One worm closes both fingers of a robot's gripper. It lies between two bronze worm wheels, module 2, 18 teeth, cut for a single-start right-hand worm of 18 mm pitch diameter. Their centres are 27 mm to either side of its axis.

Measured from the motor's face: the wheels' centres are at 35. The motor's 8 mm shaft ends at 22 and has a 3 mm cross pin, 12 long, at 8.5. Up to 14, the worm passes through a 15 mm hole. An angular-contact bearing, 8 × 22 × 7, begins at 51.

At full grip each wheel carries 22 N m, and both push the worm toward the bearing. The motor must not take that thrust. It gives 4.5 N m. We build 60 grippers a year.

The wheels push with 2 × 22 / 0.018 = 2.4 kN along the worm, while its flanks slide on bronze. That asks for hard, smooth flanks on a tough core: 16MnCr5, turned and threaded on the lathe, case-hardened, ground and polished.

The thread is 20 mm long, centred at 35, with a tip diameter of 22. A 12 mm shoulder passes the thrust to the bearing's inner ring, at about 60 MPa on the face that their chamfers leave, between 11.2 and 8.6 mm. The journal is 8.01 mm, a light press.

Toward the motor, a 12.8 mm neck clears the 15 mm hole. It is thinner than the thread's 13 mm root, so the thread runs out freely. The neck is bored 8 mm for the motor's shaft, and a 3.1 mm slot, open at the end, takes the cross pin. The pin turns the worm but leaves it free to move toward the bearing, so the grip's thrust doesn't reach the motor.

The part in FreeCAD (millimetres):

```python
"""Jaw worm, about z. The motor's face lies at z = 146, and +z points toward the bearing."""

import math
import FreeCAD as App
import Part
from FreeCAD import Vector

LEAD = 0.4  # lead-in of the outer corners and the bore's mouth
SNUG = 0.01  # interference of the journal in its bearing, k5
PALM_X = (146, 160)
# module, teeth, worm (pitch diameter of a single-start worm), width
JAW_GEAR = (2, 18, 18, 13)  # the wheels to DIN 3996: flanks 560 MPa of 660 at 22 N m; roots 41 MPa of 128 in shear at the drive's peak of 32 N m
PIVOT_X = 181
BRIDGE_X = (197, 214)
DRIVE_PIN = (3, 12, 8.5)


def half_section(points):
    points = [Vector(r, 0, z) for r, z in points]
    return Part.Face(Part.makePolygon(points + points[:1]))


def worm_thread(shape, gear, centre, turns):
    """Cuts a right-handed thread; a groove lies on +x at the centre."""
    module, teeth, worm, width = gear
    lead, root, over = math.pi * module, worm / 2 - 1.25 * module, worm / 2 + module + 0.5

    def half(r):
        return lead / 4 + (r - worm / 2) * math.tan(math.radians(20))

    groove = half_section([(root, -half(root)), (over, -half(over)), (over, half(over)), (root, half(root))])
    helix = Part.Wire(Part.makeLongHelix(lead, 2 * turns * lead, worm / 2, 0).Edges)
    thread = helix.makePipeShell([groove.OuterWire], True, True)
    return shape.cut(thread.translated(Vector(0, 0, centre - turns * lead)))


JAW_NECK, JAW_JOURNAL, JAW_SLOT = 12.8, 8 + SNUG, DRIVE_PIN[0] + 0.1
JAW_SLOT_END = PALM_X[0] + DRIVE_PIN[2] + JAW_SLOT / 2


def jaw_worm_blank():
    module, teeth, pitch_diameter, width = JAW_GEAR
    tip = pitch_diameter + 2 * module
    neck, crest, collar, journal, bore = JAW_NECK / 2, tip / 2, 12 / 2, JAW_JOURNAL / 2, 8 / 2
    start, end = PALM_X[0] + 5, BRIDGE_X[0] + 7
    return half_section([
        (bore + LEAD, start),
        (neck - LEAD, start),
        (neck, start + LEAD),
        (neck, PIVOT_X - 10),
        (crest - LEAD, PIVOT_X - 10),
        (crest, PIVOT_X - 10 + LEAD),
        (crest, PIVOT_X + 10 - LEAD),
        (crest - LEAD, PIVOT_X + 10),
        (collar, PIVOT_X + 10),
        (collar, BRIDGE_X[0] - LEAD),
        (collar - LEAD, BRIDGE_X[0]),
        (journal, BRIDGE_X[0]),
        (journal, end - LEAD),
        (journal - LEAD, end),
        (0, end),
        (0, PALM_X[0] + 23),
        (bore, PALM_X[0] + 23),
        (bore, start + LEAD),
    ])


worm = jaw_worm_blank().revolve(Vector(0, 0, 0), Vector(0, 0, 1), 360)
worm = worm.rotated(Vector(0, 0, 0), Vector(0, 0, 1), 180)  # keeps the seam away from the joints between the thread's turns
worm = worm_thread(worm, JAW_GEAR, PIVOT_X, 2)
slot = Part.makeBox(2 * JAW_NECK, JAW_SLOT, JAW_SLOT_END - PALM_X[0], Vector(-JAW_NECK, -JAW_SLOT / 2, PALM_X[0]))
worm = worm.cut(slot)  # the motor's cross pin drives it here, and takes none of the grip's thrust

result = worm
Part.show(result)
```
